In the middle of a kit car, one piece has to carry the battery's front end, its two side guides and the rail over it. Heights are above the crosswise shaft that it sits on.

- Shaft: hexagon, 6.2 mm over flats, 6.4 over its beads.
- Guides: two rings, 5.6 mm thick and 9.7 mm across, centred 10 mm left and right, 8.3 mm up.
- Rail: a socket open downward, from 19.4 to 24.55 mm up, directly above the shaft.
- Rings and rail have twelve-point holes, 6.28 mm over flats.
- Battery: 14.3 mm across, lying lengthwise, 18 g. Its front end is 3.5 mm behind the shaft's axis, its underside 4.85 mm up.
- Plugging in the electronics presses the rail with 15 N, 12 mm ahead of the shaft.

Everything is pushed together by hand; 20,000 a year.

Three hexagon stubs and a bore meet here, so it is one ABS moulding. The barrel on the shaft is 14.4 mm long and just fills the space between the two rings. Arms at 8.3 mm reach 11.5 mm to each side and enter each ring by 4.3 mm. A 2.6 mm web ties them to the barrel.

The stem rises to 24.55 mm, the floor of the rail's socket. The rail's load bends it by 15 x 12 = 180 N mm. Over about 13 mm³ at a cross hole that is 14 MPa.

A ledge, 6 mm wide and 2 mm thick, reaches 8 mm back from the shaft's axis and so supports 4.5 mm of the battery.

Stem and arms have their flats facing the same way, so the mould parts along their ribs. Two side cores meet in the barrel.

The part in CadQuery (millimetres):

```python
"""Cross head. Sits on the middle cross shaft (along y here); its arms carry the cell eyes and its stem (along x) the top rail."""

import math
import cadquery as cq

BEAM_X = 58  # cross beams and their posts
CRADLE_H = 8.3  # the two arms, above the shaft's axis
PITCH = 10
FLATS = 6.2  # across a shaft's flats, and a beam's thickness
PUSH_PLAY = 0.08  # a hole is this much larger than its shaft: only the beads grip
BEAD_H, BEAD_W, BEAD_AT = 0.1, 0.25, 1.15  # four crush beads make a push fit 0.12 tight: about 35 N in a beam, 20 N in an eye
STAR_CORNER, SHAFT_CORNER = 0.7, 0.3  # the hole's points are rounded, the shaft's edges broken
RIB_TIP = 3.4  # from a shaft's axis
RIB_T = 2.2
LEAD_IN = 0.6
DRAFT, FIT_DRAFT = 1, 0.55  # on the web, and on the ledge; the bore is straight
BEAM_W = 10
SMALL_HOLE, SMALL_PITCH = 1.6, 2.5
WIDE_PITCH = 5
EYE_R = 4.85
COUPLER_R = 4.85
CELL_EYE_T = 5.6
CROSS_HEAD_ARM = 11.5
LEDGE_L, LEDGE_W, LEDGE_T = 8, 6, 2  # carries the cell's front end
CELL_D, CELL_L = 14.3, 49.3  # 14450 cell with its protection board
CELL_H = COUPLER_R + CELL_D / 2
CELL_X = BEAM_X - BEAM_W / 2 - 0.2 - CELL_L
RAIL_H = CELL_H + CELL_D / 2 + RIB_TIP  # the rail lies on the cell
RAIL_SOCKET_TOP = 2


def slope(angle):
    return math.tan(math.radians(angle))


def star(length):
    """The twelve-point hole, along y."""
    hexagon = (
        cq.Workplane("XZ", origin=(0, length / 2, 0))
        .polygon(6, (FLATS + PUSH_PLAY) / math.cos(math.radians(30)))
        .extrude(length)
        .edges("|Y")
        .fillet(STAR_CORNER)
    )
    return hexagon.union(hexagon.rotate((0, 0, 0), (0, 1, 0), 30))


def shaft_section():
    """A hexagon with four grooves: ribs along x, flats with two crush beads each toward y."""
    corner, top, edge = FLATS / math.sqrt(3), FLATS / 2, FLATS / 2 * slope(30)
    quarter = [(RIB_TIP, (corner - RIB_TIP) / slope(30)), (corner - RIB_T / 2 * slope(30), RIB_T / 2), (edge + 0.1, RIB_T / 2)]
    quarter += [(edge, top - SHAFT_CORNER), (edge - SHAFT_CORNER, top)]
    quarter += [(BEAD_AT + BEAD_W / 2, top), (BEAD_AT, top + BEAD_H), (BEAD_AT - BEAD_W / 2, top)]
    half = quarter + [(-x, y) for x, y in quarter[::-1]]
    return half + [(-x, -y) for x, y in half]


def shaft(start, end, tips=(False, True)):
    """A length of kit shaft along x, flats toward z, with a lead-in at each free tip."""
    rows = [(start, 0.85), (start + LEAD_IN, 1)] if tips[0] else [(start, 1)]
    rows += [(end - LEAD_IN, 1), (end, 0.85)] if tips[1] else [(end, 1)]
    wires = [
        cq.Wire.makePolygon([cq.Vector(x, size * y, size * z) for y, z in shaft_section()], close=True)
        for x, size in rows
    ]
    return cq.Workplane(obj=cq.Solid.makeLoft(wires, True))


def row(first, last, pitch=SMALL_PITCH):
    """Places along x, from first toward last."""
    step = math.copysign(pitch, last - first)
    return [(first + k * step, 0) for k in range(int(abs(last - first) / pitch + 1e-6) + 1)]


half = PITCH - CELL_EYE_T / 2
eye = cq.Workplane("XZ", origin=(0, half, 0)).circle(EYE_R).extrude(2 * half)
stem = shaft(EYE_R - 1, RAIL_H + RAIL_SOCKET_TOP)
arms = (
    shaft(-CROSS_HEAD_ARM, CROSS_HEAD_ARM, (True, True))
    .rotate((0, 0, 0), (0, 0, 1), 90)
    .translate((CRADLE_H, 0, 0))
)
web = (
    cq.Workplane("XY")
    .center(CRADLE_H / 2 + 1, 0)
    .rect(CRADLE_H, 2 * half - 0.2)
    .extrude(RIB_T / 2 + 0.2, taper=DRAFT)
)
ledge = (  # its top level with the cell's underside at the cell's front end
    cq.Workplane("XY")
    .center(COUPLER_R + CELL_X * slope(FIT_DRAFT) - LEDGE_T / 2, 0)
    .rect(LEDGE_T, LEDGE_W)
    .extrude(LEDGE_L, taper=FIT_DRAFT)
)
holes = (
    cq.Workplane("XY", origin=(0, 0, -PITCH))
    .pushPoints(row(CRADLE_H, RAIL_H) + [(CRADLE_H, y) for y, _ in row(-7.5, 7.5, WIDE_PITCH)])
    .circle(SMALL_HOLE / 2)
    .extrude(2 * PITCH)
)

head = (
    eye.union(stem)
    .union(arms)
    .union(web)
    .union(web.mirror("XY"))
    .union(ledge)
    .cut(holes)
    .cut(star(2 * PITCH))
)

result = head
```
